Design the cross pin that carries a pressure shoe between two side plates in a rod feeder.

The shoe is 55 mm wide, sits midway between the plates and has a reamed 25 mm bore. The plates are 12 mm thick and 160 apart over their outer faces, with clearance holes or slots at least 25.35 wide. Loose spacers with a 25.2 bore fill the gaps.

Requirements:
- Two pins share 48.2 kN across the shoe.
- It must slide in by hand through shoe and spacers, and come out again in the field.
- It must not wander endways. Nothing may stand more than 10 mm outside the plates.
- Wet, gritty surroundings with no grease.
- Sixteen a year.

Bending governs. Each pin carries 24.1 kN, spread over 55 mm in the middle of a span of 148 between the plates' centres. That makes 12.05 x (74 - 13.75) = 726 N m, or 476 MPa on a 24.96 mm round. Plain stainless would stay bent. Stainless 420 hardened to 45 HRC yields at about 1,150 MPa and still resists rust without grease.

The pin is turned, hardened, then ground to 24.96. That slips through the reamed bore by hand but leaves little play. Both ends have 1 mm chamfers to find their way through the spacers.

The ends take circlips, which come off with pliers in the field. The grooves are 23.9 in diameter and 1.3 wide, and start 0.8 outside each plate. They lie beyond the bent span, where the moment is nil. With 5 mm standing out at each end the pin is 170 long.

The model, in FreeCAD:

```python
"""Skate pin. It slips through plates, spacers and skate, and has a circlip outside each plate."""

import FreeCAD as App
import Part
from FreeCAD import Vector

CLIP_D, CLIP_T = 23.9, 1.2  # circlip DIN 471 for a 25 shaft
MAST_W = 160
SKATE_PIN_D = 25
SKATE_PIN_PLAY = 0.04
SKATE_PIN_END = 5


def section(corners):
    """The half section (radius, z) of a round piece."""
    points = [Vector(r, 0, z) for r, z in corners]
    return Part.Face(Part.makePolygon(points + points[:1]))


CLIP_Y = MAST_W / 2 + 0.8

r, z, groove = (SKATE_PIN_D - SKATE_PIN_PLAY) / 2, MAST_W / 2 + SKATE_PIN_END, CLIP_Y + CLIP_T + 0.1
half = [(0, -z), (r - 1, -z), (r, 1 - z), (r, -groove), (CLIP_D / 2, -groove), (CLIP_D / 2, -CLIP_Y), (r, -CLIP_Y)]
part = section(half + [(r, -z) for r, z in reversed(half)]).revolve(Vector(0, 0, 0), Vector(0, 0, 1), 360)

result = part
Part.show(result)
```
